Rear deck cover of a robot vacuum, lifted by hand to reach the dust bin. Datum: floor under the robot's centre, x rearward, z up, mm.
- Rests on the shell at z 76, inside a rim of radius 167.5; a fingertip must reach its rear edge to lift it.
- Flush at z 78.5 with a fixed panel ending at x −66.5, whose top corner is at z 78.2.
- Turns on two steel pins, 2 × 16, along y at x −77, z 73.8, y ±76.3. Their ends lie in shell seats under that panel.
- Shell slots 9 wide run from x −93 to −58.2 at each pin; below them there is room within 23 of the pin's axis. Troughs 5.3 deep continue to x −30.2. Elsewhere nothing may hang below z 76.
- Opens 100° and stays there, stopped by the shell's edge at x −58.2, z 68.2.
- Open, it takes 12 N at its free edge.
- Glossy top; 300,000 a year.

The pins lie ahead of the seam, under a panel that doesn't move, so a straight hinge arm would hit it. Two goose necks swing round the panel instead. Their inner radius is 11.8 mm about the pin; the panel's corner is 11.4 away.

Each neck ends in a toe that meets the shell's edge at 100°. The 12 N at the free edge, 239 mm from the pin, act on a stop only 19.6 mm away: 12 × 239 / 19.6 = 146 N, or 73 N a toe. Three ribs, 1.5 thick and 5 deep, carry each neck's load about 28 mm into the 2.5 mm plate and fit the shell's troughs.

Injection-moulded ABS gives the gloss straight from a polished cavity. The necks are cored from the side to avoid thick lumps, and two side slides form them. The cores along the curve end at z 71.9; with those alone, each neck's root would be a solid lump of 6.4 × 8.4, 6.6 mm thick with the plate above it, and would leave a sink mark in the gloss. So one more core lies right under the plate, from z 73.4 to 76, 3.4 wide and 6.9 deep, which leaves walls of 1.5 like the ribs. The web of 1.5 below it stands level with the ribs and takes their pull; a single long core would leave them pulling on a bare wall. The plate's radius of 162 leaves a 5.5 mm groove. That lets in a nail but not a fingertip, which is some 12 mm thick, and a plain edge lies flat on the shell with nothing to catch under. So the rear edge has a round bay 35 mm wide and 11 deep, which opens the groove to 16.5 mm there. The underside of the bay's edge is bevelled 1.4 high and 3 deep for the fingertip to catch under, and needs no slide.

The model, in CadQuery:

```python
"""Lid."""

import math
import cadquery as cq

DRAFT, FINE_DRAFT = 1, 0.6  # degrees; the finer one on tall walls and on the skin
WALL = 2.5
DECK_R, DECK_TOP = 162, 78.5
DECK_Z = DECK_TOP - WALL  # underside of lid and panel, floor of the groove
SEAM_X, SEAM_GAP = -66, 1
HINGE_X = -77
HINGE_Y = 76.3
HINGE_Z = 73.8
HINGE_W = 8.4
HINGE_EYE = 2
LID_OPEN = 100
NECK_IN, NECK_OUT, TOE_R, GUSSET_L, GUSSET_H = 11.8, 18.2, 22, 28, 5  # radii about the pin; the ribs that tie a neck to the lid
LID_STOP = (HINGE_X + NECK_OUT + 0.6, DECK_Z - GUSSET_H - 0.3 - WALL)  # (x, z) of the shell's edge that the toe meets
BAY_R, BAY_DEPTH = 20, 11  # the finger's bay in the rear edge


def polar(r, degrees, about=(0, 0)):
    return about[0] + r * math.cos(math.radians(degrees)), about[1] + r * math.sin(math.radians(degrees))


def lean(height, draft=DRAFT):
    """How far a drafted wall leans over that height."""
    return abs(height) * math.tan(math.radians(draft))


def drafted_slot(plane, origin, length, width, depth, angle=0, draft=DRAFT):
    """A slot-shaped solid that narrows toward its far end."""
    inset = 2 * lean(depth, draft)
    return (
        cq.Workplane(plane, origin=origin)
        .slot2D(length, width, angle)
        .workplane(offset=depth)
        .slot2D(length - inset, width - inset, angle)
        .loft(ruled=True)
    )


FAR = 400


def deck_plate(x0):
    """What the lid is cut from: a disc with a rounded upper edge."""
    disc = (
        cq.Workplane("XZ")
        .polyline([(0, DECK_Z), (DECK_R, DECK_Z), (DECK_R - 0.05, DECK_TOP), (0, DECK_TOP)])
        .close()
        .revolve(360, (0, 0, 0), (0, 1, 0))
        .edges(">Z")
        .fillet(1)
    )
    side = (
        cq.Workplane("XZ")
        .polyline([(x0, DECK_Z - 1), (FAR, DECK_Z - 1), (FAR, DECK_TOP + 0.3), (x0 + 0.6, DECK_TOP + 0.3), (x0, DECK_TOP - 0.3)])
        .close()
        .extrude(FAR, both=True)
    )
    return disc.intersect(side)


def goose_neck(y):
    """A hinge arm that swings round the panel's edge; its leg ends in a toe, which meets the shell when the lid is open."""
    pivot = (HINGE_X, HINGE_Z)
    stop_x, stop_z = LID_STOP[0] - HINGE_X, LID_STOP[1] - HINGE_Z
    beside = lambda r: math.degrees(math.asin(HINGE_EYE / r))  # from the leg's middle to its face, at that radius
    leg = math.degrees(math.atan2(stop_z, stop_x)) - beside(math.hypot(stop_x, stop_z)) - LID_OPEN
    knee, heel = leg + beside(NECK_IN), leg + beside(NECK_OUT)
    side = (
        cq.Workplane("XZ", origin=(0, y, 0))
        .moveTo(*polar(NECK_IN, 0, pivot))
        .lineTo(HINGE_X + NECK_IN, DECK_Z + 0.5)
        .lineTo(HINGE_X + NECK_OUT + 0.1, DECK_Z + 0.5)
        .lineTo(*polar(NECK_OUT, 0, pivot))
        .threePointArc(polar(NECK_OUT, heel / 2, pivot), polar(NECK_OUT, heel, pivot))
        .lineTo(*polar(TOE_R, leg + beside(TOE_R), pivot))
        .lineTo(*polar(TOE_R, leg - 11, pivot))
        .lineTo(*polar(HINGE_EYE, leg - 90, pivot))
        .threePointArc(polar(HINGE_EYE, leg + 180, pivot), polar(HINGE_EYE, leg + 90, pivot))
        .lineTo(*polar(NECK_IN, knee, pivot))
        .threePointArc(polar(NECK_IN, knee / 2, pivot), polar(NECK_IN, 0, pivot))
        .close()
        .extrude(HINGE_W, both=True)
    )
    bottom = HINGE_Z - TOE_R
    wide = HINGE_W / 2
    narrow = wide - lean(DECK_TOP - bottom, FINE_DRAFT)
    cheeks = (
        cq.Workplane("YZ", origin=(HINGE_X, 0, 0))
        .polyline([(y - narrow, bottom), (y + narrow, bottom), (y + wide, DECK_TOP), (y - wide, DECK_TOP)])
        .close()
        .extrude(30, both=True)
    )
    return side.intersect(cheeks)


root = HINGE_X + NECK_OUT
taper = (
    cq.Workplane("XZ")
    .polyline([(root - 4, DECK_TOP), (root - 4, DECK_Z - GUSSET_H), (root + 4, DECK_Z - GUSSET_H), (root + GUSSET_L, DECK_Z - 0.8), (root + GUSSET_L, DECK_TOP)])
    .close()
    .extrude(FAR, both=True)
)
arm = goose_neck(HINGE_Y)
for y in (HINGE_Y - 3.3, HINGE_Y, HINGE_Y + 3.3):
    span = GUSSET_L + 1
    gusset = drafted_slot("XY", (root - 2 + span / 2, y, DECK_Z), span + 1.5, 1.5, -GUSSET_H - 1, draft=FINE_DRAFT)
    arm = arm.union(gusset.intersect(taper))
lid = deck_plate(SEAM_X + SEAM_GAP / 2).union(arm).union(arm.mirror("XZ"))

# the necks are cored from the side
middle, pivot, face = (NECK_IN + NECK_OUT) / 2, (HINGE_X, HINGE_Z), HINGE_Y + HINGE_W / 2
core_length = 2 * middle * math.sin(math.radians(8.5)) + 2.4
for a in range(12, 120, 32):
    x, z = polar(middle * math.cos(math.radians(8.5)), -a - 8.5, pivot)
    core = drafted_slot("XZ", (x, face, z), core_length, 2.4, HINGE_W - 2.4, angle=90 - a - 8.5)
    lid = lid.cut(core).cut(core.mirror("XZ"))

# their roots too, right up to the plate, so that its gloss doesn't sink
root_z, root_depth = HINGE_Z - 0.4, HINGE_W - 1.5
root_h, inset = DECK_TOP - root_z, lean(root_depth)
mouth = cq.Sketch().rect(3.4, root_h).vertices().fillet(0.5).reset()
floor = cq.Sketch().rect(3.4 - 2 * inset, root_h - 2 * inset).vertices().fillet(0.5 - inset).reset()
below = cq.Workplane("XY", origin=(root, 0, DECK_Z)).rect(FAR, FAR).extrude(-5)
root_core = (
    cq.Workplane("XZ", origin=(HINGE_X + middle, face, root_z + root_h / 2))
    .placeSketch(mouth, floor.moved(cq.Location(cq.Vector(0, 0, root_depth))))
    .loft(ruled=True)
    .intersect(below)
)
lid = lid.cut(root_core).cut(root_core.mirror("XZ"))

# a fingertip goes in here, and catches under the bevel
bay = (
    cq.Workplane("XZ", origin=(DECK_R - BAY_DEPTH + BAY_R, 0, 0))
    .polyline([(0, DECK_Z), (BAY_R + 3, DECK_Z), (BAY_R, DECK_Z + 1.4), (BAY_R + 0.02, DECK_TOP - 0.3), (BAY_R + 0.3, DECK_TOP), (0, DECK_TOP)])
    .close()
    .revolve(360, (0, 0, 0), (0, 1, 0))
)
pin = cq.Workplane("XZ", origin=(HINGE_X, 0, HINGE_Z)).circle(1.98 / 2).extrude(FAR, both=True)

result = lid.cut(bay).cut(pin)
```
